Job: hold a touch monitor in the chest of a standing robot, on the front of its two posts. One a year.

Datum: the centre of the monitor's mount.
- Posts: 25.4 mm square, 205 mm between centres, each with M5 through bolts 60 mm above and below the datum.
- Monitor: 1.6 kg, VESA 100, on four 30 mm spacers with M4 threads at the corners of a 100 mm square. Its front is 81 mm ahead of this part.
- The monitor's rear box is 200 wide and 130 high. Its three sockets face down from the lower edge, 65 mm below the datum, at 70, -30 and -70 mm across. Staff plug them from behind, past this part, and must see them.
- Room: 395 mm wide, 270 mm high.
- The part must be light and cheap to make singly.

The load is small. Even with the monitor's mass taken at its front, 15.7 N × 81 mm = 1.3 N m, or about 6 N on each M4 screw. Laser-cut 6 mm plywood does that without tooling.

The plate is 240 × 150 mm. That takes in the M5 holes on 205 × 120 mm, their centres at least 15 mm from every edge, and the four 4.5 mm holes of the VESA square. A 70 mm square window in the middle takes out wood that carries little.

The sockets decide the lower edge. A plain edge at 75 mm below centre would hide their mouths at 65 mm. So a notch 170 mm wide and 12 mm deep lifts the edge to 63 mm there, and spans all three plugs. The corners beside it stay full depth and keep the lower post bolts well held.

The part in build123d (millimetres):

```python
"""Screen carrier."""

from build123d import *

PLY = 6
CLEAR = {2.5: 2.8, 3: 3.4, 4: 4.5, 5: 5.5, 8: 9}  # clearance holes
CORNER = 6
LEG_PITCH = 205
CARRIER_W, CARRIER_H, CARRIER_BOLTS, CARRIER_WINDOW, CARRIER_NOTCH = 240, 150, 120, 70, (170, 12)
VESA = 100


def corners(w, h, x=0, y=0):
    return [(x + a * w / 2, y + b * h / 2) for b in (-1, 1) for a in (-1, 1)]


def holes(points, d):
    with Locations(*points):
        Circle(d / 2, mode=Mode.SUBTRACT)


with BuildPart() as part:
    with BuildSketch():
        RectangleRounded(CARRIER_W, CARRIER_H, CORNER)
        holes(corners(LEG_PITCH, CARRIER_BOLTS), CLEAR[5])
        holes(corners(VESA, VESA), CLEAR[4])
        RectangleRounded(CARRIER_WINDOW, CARRIER_WINDOW, CORNER, mode=Mode.SUBTRACT)
        with Locations((0, -CARRIER_H / 2)):
            RectangleRounded(CARRIER_NOTCH[0], 2 * CARRIER_NOTCH[1], CORNER, mode=Mode.SUBTRACT)  # bares the monitor's sockets to view from behind
    extrude(amount=PLY)

result = part.part
```
